This is the main length of a stacker's fork, which comes down over the truck's own leg. Heights are from the floor with the fork down, lengths from the carriage plate, widths from the fork's centre.

- Pallet opening: 100 mm high; sides at 105 outboard and 122 inboard.
- Leg: 120 wide, top at 78.
- Load rollers: 80 across, 70 wide, axles 110 apart about 725. On a bump one rises to 91.
- Root: welded to the carriage plate and, over the first 70, to side plates.
- Bars of 12 × 30 are welded inside the lower edges to 600, from 16 to 46 high.
- Nose: joined at 1,050; 180 wide, from 36 to 90 high, upper corners R25.
- A sensor lead enters through the inboard side plate at 25, 55 high.
- Load: 6.9 kN at 670.
- One drawing for left and right; 400 a year.

Room decides the section. The leg's top is at 78 and the opening ends at 100, so only a channel, open below, fits between. I bend it from 10 mm S355: 180 wide, with its top at 90 and its edges at 20. That leaves 2 mm over the leg, 8 at each side past the bars, and 10 under the pallet. An inside radius of 15 gives the nose's R25 outside.

Just ahead of the side plates the moment is 6.9 kN × 0.6 m = 4.1 kN m. With the bars the section has about 47,000 mm³ at its lower edge, so it sees some 88 MPa.

A roller that rises to 91 would strike the top plate, so a window of 84 × 200 mm opens over the pair.

Over the last 160 mm the lower edges climb 16 to meet the nose. The lead's 12 mm hole goes through both webs, so that one fork serves either side.

The model, in build123d:

```python
"""Fork."""

from functools import cache
from build123d import *

LEAD_HOLE = 12
STEER_Y, WHEELBASE = 175, 1150
AXLE_Y = STEER_Y + WHEELBASE
MAST_Y = 455
RAIL_D = 120
MAST_BACK = MAST_Y + RAIL_D
PLATE_T = 20
FORK_W = 180
FORK_H = 70
FORK_T = 10
FORK_R = 15
FORK_L = 1200
FORK_TOP = 90
FORK_TAPER = (160, 16)
FORK_LEAD, FORK_WINDOW = (25, 55), (84, 200)
TIP_L = 150
BACK_Y = MAST_BACK + 5
FORK_Y = BACK_Y + PLATE_T
Z = Vector(0, 0, 1)
CUT = Mode.SUBTRACT


def along(x):
    """Sketch plane (y, z) at x; it extrudes to the right."""
    return Plane.YZ.offset(x)


def level(z):
    return Plane.XY.offset(z)


def outline(points, mode=Mode.ADD):
    """A polygon in the open sketch; a third number rounds that corner."""
    turning = sum(a[0] * b[1] - a[1] * b[0] for a, b in zip(points, [*points[1:], points[0]]))
    with BuildSketch(mode=Mode.PRIVATE) as shape:
        Polygon(*(p[:2] for p in points[:: 1 if turning > 0 else -1]), align=None)
        for u, v, *radius in points:
            if any(radius):
                fillet(shape.vertices().sort_by_distance((u, v, 0))[0], radius[0])
    add(shape.sketch, mode=mode)


def beside(before, point, after, by):
    """The corner of a path, moved to its left; and which way the path turns there."""
    first, second = (Vector(point) - Vector(before or point)), (Vector(after or point) - Vector(point))
    first, second = (first if before else second).normalized(), (second if after else first).normalized()
    shift = Z.cross(first + second) * (by / (1 + first.dot(second)))
    return point[0] + shift.X, point[1] + shift.Y, first.cross(second).Z


def bent(path, t, r):
    """Section of a bent sheet that lies to the left of the path, with inside radius r."""
    sides = [], []
    for before, point, after in zip([None, *path], path, [*path[1:], None]):
        u, v, turn = beside(before, point, after, t)
        sides[0].append((*point, (r + t * (turn > 0)) * (abs(turn) > 1e-6)))
        sides[1].insert(0, (u, v, (r + t * (turn < 0)) * (abs(turn) > 1e-6)))
    outline(sides[0] + sides[1])


FORK_LOW = FORK_TOP - FORK_H
TIP_LOW = FORK_LOW + FORK_TAPER[1]


@cache
def make_fork():
    """For a pallet of 800 x 1200, EN 13698-1."""
    half, length = FORK_W / 2, FORK_L - TIP_L
    with BuildPart() as fork:
        with BuildSketch(Plane.XZ):
            bent([(half, FORK_LOW), (half, FORK_TOP), (-half, FORK_TOP), (-half, FORK_LOW)], FORK_T, FORK_R)
        extrude(amount=-length)
        with BuildSketch(along(0)):
            outline([(length - FORK_TAPER[0], FORK_LOW), (length, FORK_LOW), (length, TIP_LOW)])
            with Locations(FORK_LEAD):
                Circle(LEAD_HOLE / 2)
        extrude(amount=half, both=True, mode=CUT)
        with BuildSketch(level(FORK_TOP)):  # the load rollers rock up into this window
            with Locations((0, AXLE_Y - FORK_Y)):
                RectangleRounded(*FORK_WINDOW, 10)
        extrude(amount=-FORK_T, mode=CUT)
    return fork.part


result = make_fork()
```
